Two small servos in the robot's forearm each drive a toothed belt. Each needs a mount that lets the fitter tension the belt, and one part should serve both.

Datum is the motor's axis, x along the forearm. The motor is 40 mm square with a 30 mm spigot, 2.5 high, and four M4 clearance holes on a 46 mm circle at 45°. Its screws come from the motor's side. The forearm offers four M4 threads at x = ±31, y = −4 and +10, in a flat seat of 78 × 41 mm with 6.5 mm corners. The seat is open for 48 mm in the middle, where the motor hangs. The belt runs 20 mm above the seat, within 14° of x, and pulls with up to 250 N. It needs 1 mm of adjustment each way. 800 a year.

The motor's screws come from behind, so the mount itself must be threaded. A 4 mm plate of S235 gives nearly six turns of M4 and needs no nuts. It is cut by laser, tapped in a jig and zinc plated.

The plate is 74 × 40 mm with 5 mm corners. In the 78 mm seat it can move 1 mm each way and still have 1 mm spare at each end. Four slots, 4.5 mm wide and 6.5 long, give that travel along x. The belt lies within 14° of it, so nearly all of the movement goes into tension. The 30.2 mm hole centres the motor on its spigot.

The belt's 250 N at 20 mm makes 5 N m. Half goes to each side, through the 9.8 mm of width beside the hole: 2500 / 26 = 96 MPa, even without help from the motor's flange.

The model, in CadQuery:

```python
"""Motor plate."""

import cadquery as cq

CLEAR = {3: 3.4, 4: 4.5, 5: 5.5, 6: 6.6, 8: 9, 10: 11, 12: 13.5, 14: 15.5, 16: 18}


def grid(xs, ys):
    return [(x, y) for x in xs for y in ys]


# AC servo motor 40 frame, 220 V 150 W, 0.48 N m, 5000 rpm
SPIGOT = 30
BOLT_CIRCLE = 46
BOLT = 4

PLATE_T = 4
PLATE_SCREWS = grid((-31, 31), (-4, 10))


def make_motor_plate():
    """Its slots set the belt's tension."""
    return (
        cq.Workplane("XY")
        .rect(74, 40)
        .extrude(PLATE_T)
        .edges("|Z")
        .fillet(5)
        .cut(cq.Workplane("XY").pushPoints(PLATE_SCREWS).slot2D(2 + CLEAR[4], CLEAR[4]).extrude(PLATE_T))
        .cut(cq.Workplane("XY").circle((SPIGOT + 0.2) / 2).extrude(PLATE_T))
        # motor threads
        .cut(
            cq.Workplane("XY")
            .polarArray(BOLT_CIRCLE / 2, 45, 360, 4)
            .circle(BOLT / 2)
            .extrude(PLATE_T)
        )
    )


result = make_motor_plate()
```
